- Seals the joint between a door frame and the hood of a reading chamber, all round the mouth that a plate carrier passes through. It keeps room light out and warm air in.
- Datum: lower left corner of the mouth, which is 152 mm wide and 42 mm high. Its corners have a radius of 2 mm in the hood and 3.5 mm in the frame.
- The two faces are flat, parallel and 1.4 mm apart once the frame is screwed down.
- Below the mouth, the frame's face ends 4.5 mm down, at a slot for the door's hinge.
- Above the mouth, the hood's face stays flat for 7 mm, then bends away.
- At the sides both faces go on for at least 17 mm.
- Chamber at up to 65 °C; nothing slides on the seal in use.
- The hood is lowered into place from above, at present after the frame is fitted.
- 400 a year.

Two painted or anodised metal faces 1.4 mm apart would leak light, so a soft ring has to fill the gap. Black foam 2 mm thick is squeezed by 0.6 mm, or 30%. That takes up small errors in both faces without pushing hard on the frame.

The ring is cut from sheet on a steel-rule die, a cheap tool that suits 400 a year. Being one closed piece, it has no joints at the corners where light could get through.

Its opening is 152 x 42 mm, the same as the mouth, so no foam hangs into the carrier's way along the straight edges. The band is 6 mm wide at the sides and top. At the top this ends 1 mm before the hood bends away, so the whole width is squeezed. At the bottom it is 4.5 mm, all that the frame's face offers above the hinge slot. Corners are rounded to 3 mm inside and out.

With the frame fitted first, the foam stands 0.6 mm into the way of the hood as it comes down, and the hood's lower edge can roll it up or tear it. So the order must change: the frame, with the ring glued to it, is brought up from the front and screwed down only once the hood is on, and it comes off before the hood is lifted again.

The model, in OpenSCAD:

```openscad
// Frame gasket. The mouth's lower left corner is at x = -135, y = 153, not at the origin.

$fn = 96;

LAND_Z = 148.5;
GASKET_T = 2;
MOUTH_X = [-135, 17];
MOUTH_Z = [153, 195];

// A rectangle between those lines, its corners rounded by r.
module rounded_rect(x0, x1, y0, y1, r) {
    translate([x0 + r, y0 + r])
        offset(r = r)
            square([x1 - x0 - 2 * r, y1 - y0 - 2 * r]);
}

linear_extrude(GASKET_T)
    difference() {
        rounded_rect(MOUTH_X[0] - 6, MOUTH_X[1] + 6, LAND_Z, MOUTH_Z[1] + 6, 3);
        rounded_rect(MOUTH_X[0], MOUTH_X[1], MOUTH_Z[0], MOUTH_Z[1], 3);
    }
```
